This part ties a swivel caster to the end of a rocker's arm under a warehouse robot. From the caster's swivel axis, at the level of its top plate: four M10 screws come up from below on 84 mm across the robot by 60 mm along it, through a plate 5 mm thick. The arm is a steel tube 40 mm wide whose top lies at the same level. Its centre line runs across the robot 20 mm ahead of the axis, and it begins 70 mm outboard and continues outward. A steel cap 6 mm thick closes that end; level with the tube's top, it reaches 22 mm past the tube's rear side, under the part, and is welded to it. The caster pushes up with at most 5.3 kN, and its wheel trails 22 mm, in any direction. Left and right rockers are mirror images and should share one part. Floors are dusty. 1,000 a year.

The caster hangs beside the arm's end, so the part is a cantilever. At worst the load acts 70 + 22 = 92 mm from the arm: 5.3 kN × 92 mm = 488 N m. The plate is about 77 mm wide there. At 15 mm thick that gives 169 MPa; at 10 mm it would be 380 MPa, past the yield of S355. The tube alone would hold only 40 mm of that width, at 325 MPa. The arm's cap makes it 62 mm, and even if no more than this bore the load, it would be 210 MPa.

15 mm also gives the M10 screws one and a half diameters of thread, so no nuts are needed above. The holes are tapped right through, and the plate can be turned over to serve the other side.

The outline is 173 × 90 mm. It covers the screw pattern squarely, then tapers along the arm to a tongue 24 mm wide. Its last 9 mm lie within the tube's 40 mm on both sides, which leaves room for fillet welds beside it; nearer the caster the plate overhangs the tube, mostly to the rear, and is welded to the tube's side from below. Corners have a radius of 8 mm. It is laser-cut, then tapped before welding.

The model, in CadQuery:

```python
"""Caster pad, drawn for the left side in the robot's own x and y.

The caster's swivel axis is at x = 170, y = 440; +x is outboard and -y is ahead. z = 0 is the underside, on the caster's top plate.
"""

import cadquery as cq

CASTER = (170, 440)
CASTER_HOLES = (84, 60)
CASTER_PAD, CASTER_PAD_T = [(113, 395), (232, 395), (286, 408), (286, 432), (228, 485), (113, 485)], 15

pad = (
    cq.Workplane("XY")
    .polyline(CASTER_PAD)
    .close()
    .extrude(CASTER_PAD_T)
    .edges("|Z")
    .fillet(8)
    .faces(">Z")
    .workplane(origin=(*CASTER, CASTER_PAD_T))
    .rarray(*CASTER_HOLES, 2, 2)
    .hole(10)
)

result = pad
```
